A micro servo drives a skin-drag foot on the forearm through this piece and a straight rack of module 1, with 20 degree flanks and 15 mm of travel. The servo's spline is 4.8 mm across with 20 teeth, ends 3 mm beyond the gear cap and takes an M2 screw in its end; measured from the cap, the rack's teeth lie 4 to 17 mm out, and their pitch line runs 6.3 mm from the shaft axis. The servo stalls at 0.16 N m, the foot needs about 50 mm/s at the servo's 500 degrees/s, and 12 pieces a year are wanted.

At 500 degrees/s a pitch radius of 6 mm gives 52 mm/s, so the pinion has 12 teeth of module 1. So few teeth would be undercut at 20 degrees: (17 - 12) / 17 = 0.29, so the profile is shifted by 0.3 mm, which also suits the 6.3 mm from axis to pitch line. The teeth are thinned by 0.1 mm for backlash.

Resin printing holds the 0.2 mm deep teeth of the splined socket, which is printed facing away from the platform.

The piece starts 0.5 mm off the gear cap and is 10.5 mm long, so 7 mm of it meshes with the rack. The socket takes the first 2.5 mm, before the mesh begins. At stall the tooth force is 0.16 / 0.006 = 27 N. With all of it across the tip of one tooth, 2.25 mm above a root 1.57 mm thick, that is 6 x 27 x 2.25 / (7 x 1.57²), or about 21 MPa at the tooth root. The M2 screw's head sits in a 4.8 mm bore, on a 1.2 mm web over the shaft's end.

The part in CadQuery (millimetres):

```python
"""Pinion. The shaft's axis is Z and the bottom of the servo's case is at Z = 0, so the gear cap is at Z = 26. The rack lies toward -X, with a tooth pointing at it."""

from math import acos, cos, pi, radians, sin, tan
import cadquery as cq

SG90_CAP, SG90_TOP, SG90_SPLINE, SG90_TEETH = 26, 29, 4.8, 20
HUB_GAP, HUB_WEB = 0.5, 1.2
SCREW_HEAD_ROOM = 4.8
MODULE, PINION_TEETH, PINION_SHIFT, PINION_L = 1, 12, 0.3, 10.5
PINION_THINNING = 0.1
PITCH_R = MODULE * PINION_TEETH / 2


def spline_profile(z):
    """The output spline of a micro servo."""
    corners = []
    for k in range(2 * SG90_TEETH):
        r, a = SG90_SPLINE / 2 - (0 if k % 2 else 0.2), pi * k / SG90_TEETH
        corners.append((r * cos(a), r * sin(a)))
    return cq.Workplane("XY", origin=(0, 0, z)).polyline(corners).close()


def servo_hub(part, seat, top, head_room):
    """The splined socket, and the seat of the horn screw, cut from the part."""
    socket = spline_profile(SG90_CAP + HUB_GAP).extrude(SG90_TOP - SG90_CAP - HUB_GAP)
    screw = cq.Workplane("XY", origin=(0, 0, SG90_TOP)).circle(2.3 / 2).extrude(seat - SG90_TOP)
    head = cq.Workplane("XY", origin=(0, 0, seat)).circle(head_room / 2).extrude(top - seat)
    return part.cut(socket).cut(screw).cut(head)


angle = radians(20)
base, root, tip = PITCH_R * cos(angle), PITCH_R - (1.25 - PINION_SHIFT) * MODULE, PITCH_R + (1 + PINION_SHIFT) * MODULE
involute = lambda a: tan(a) - a
half = (MODULE * (pi / 2 + 2 * PINION_SHIFT * tan(angle)) - PINION_THINNING) / (2 * PITCH_R) + involute(angle)
flank = [(r, half - involute(acos(base / r))) for r in (base + (tip - base) * k / 4 for k in range(5))]

right = [(r * cos(a), -r * sin(a)) for r, a in flank]
left = [(x, -y) for x, y in reversed(right)]
foot_x, foot_y = (root - 0.5) * cos(half), (root - 0.5) * sin(half)
tooth = (
    cq.Workplane("XY", origin=(0, 0, SG90_CAP + HUB_GAP))
    .moveTo(foot_x, -foot_y)
    .lineTo(*right[0])
    .spline(right[1:], includeCurrent=True)
    .threePointArc((tip, 0), left[0])
    .spline(left[1:], includeCurrent=True)
    .lineTo(foot_x, foot_y)
    .threePointArc((root - 0.5, 0), (foot_x, -foot_y))
    .close()
    .extrude(PINION_L)
)

part = cq.Workplane("XY", origin=(0, 0, SG90_CAP + HUB_GAP)).circle(root).extrude(PINION_L)
for k in range(PINION_TEETH):
    part = part.union(tooth.rotate((0, 0, 0), (0, 0, 1), 360 * k / PINION_TEETH))

result = servo_hub(part, SG90_TOP + HUB_WEB, SG90_CAP + HUB_GAP + PINION_L, SCREW_HEAD_ROOM)
```
